At the top of an LPG burner's tube, a slow ring of flame must burn round the main one to keep it lit. This part joins the tube to the inner sleeve and forms the outside of that ring. Heights are from the tube's top end.

- Tube: aluminium, 9.5 mm bore, 12.03 mm js7 outside over its top 7.5 mm, with a 12.5 mm shoulder below.
- Sleeve: brass, 12.03 mm js7 outside, 9.5 mm bore at its foot, standing from 1.5 to 18.5 mm. Six 1.5 mm holes at 9 mm feed the ring with 19 mL/s of mixture.
- The ring's flow must stay below 0.4 m/s.
- Both joints are permanent, at up to 200 C and with 50 N sideways at 10 mm.
- A loose ring of 12.7 mm bore on the tube must not come off past this part.
- 20,000 are needed yearly.

Two press seats and a ledge between them do all the locating. Both seats are 12 mm, JS7, which leaves 0.012 to 0.048 mm of interference. Tube and sleeve each stop on the 1.5 mm ledge, whose 9.5 mm bore continues theirs.

I turn it from C360 bar in two chuckings, one from each end. Brass stands the heat, and the aluminium tube expands more, so that joint tightens as it warms.

The cup above is 15.8 mm in bore and 11 mm deep. Round the sleeve it leaves 82 mm2, so 19,000 mm3/s rises at 0.23 m/s. Its floor lies 0.75 mm below the feed holes and leaves them clear. The rim is flush with the sleeve's top.

Outside, the neck is 14.5 mm, which gives the tube's seat a 1.25 mm wall and stops the loose ring. The cup is 17 mm outside. The neck's mouth opens to 12.7 mm to clear the tube's shoulder.

The part in CadQuery (millimetres):

```python
"""Stabilizer shell. Origin: the neck's lower end, 7.5 mm below the tube's top end; z points up."""

import cadquery as cq

HEAD_D, HEAD_L, HEAD_NECK_D, HEAD_NECK_L, HEAD_STEP = 17, 26, 14.5, 8.5, 0.4
CUP_D = 15.8
CUP_DEPTH = 11
FIT_D = 12
FIT_L = 7.5
LEDGE_L = 1.5
ENTRY_D, ENTRY_L = 12.7, 0.6  # the neck's mouth clears the tube's shoulder
BREAK = 0.15
TUBE_BORE = 9.5

head = (
    cq.Workplane("XY", origin=(0, 0, HEAD_NECK_L))
    .circle(HEAD_D / 2)
    .extrude(HEAD_L - HEAD_NECK_L)
    .faces("<Z")
    .edges()
    .chamfer(HEAD_STEP)
)
shell = (
    cq.Workplane("XY")
    .circle(HEAD_NECK_D / 2)
    .extrude(HEAD_NECK_L)
    .union(head)
    .edges("%CIRCLE")
    .edges(cq.selectors.RadiusNthSelector(0))
    .edges(">Z")
    .fillet(HEAD_STEP)
)

# the tube's seat, the ledge, the sleeve's seat and the cup
fit, ledge, floor = FIT_D / 2, TUBE_BORE / 2, HEAD_L - CUP_DEPTH
bore = (
    cq.Workplane("XZ")
    .polyline([
        (0, 0), (ENTRY_D / 2, 0), (fit, ENTRY_L), (fit, FIT_L), (ledge, FIT_L), (ledge, FIT_L + LEDGE_L), (fit, FIT_L + LEDGE_L),
        (fit, floor), (CUP_D / 2, floor), (CUP_D / 2, HEAD_L), (0, HEAD_L),
    ])
    .close()
    .revolve(360, (0, 0, 0), (0, 1, 0))
)
shell = shell.cut(bore)
shell = shell.faces(">Z").edges().chamfer(BREAK)
shell = shell.faces("<Z").edges(cq.selectors.RadiusNthSelector(-1)).chamfer(BREAK)

result = shell
```
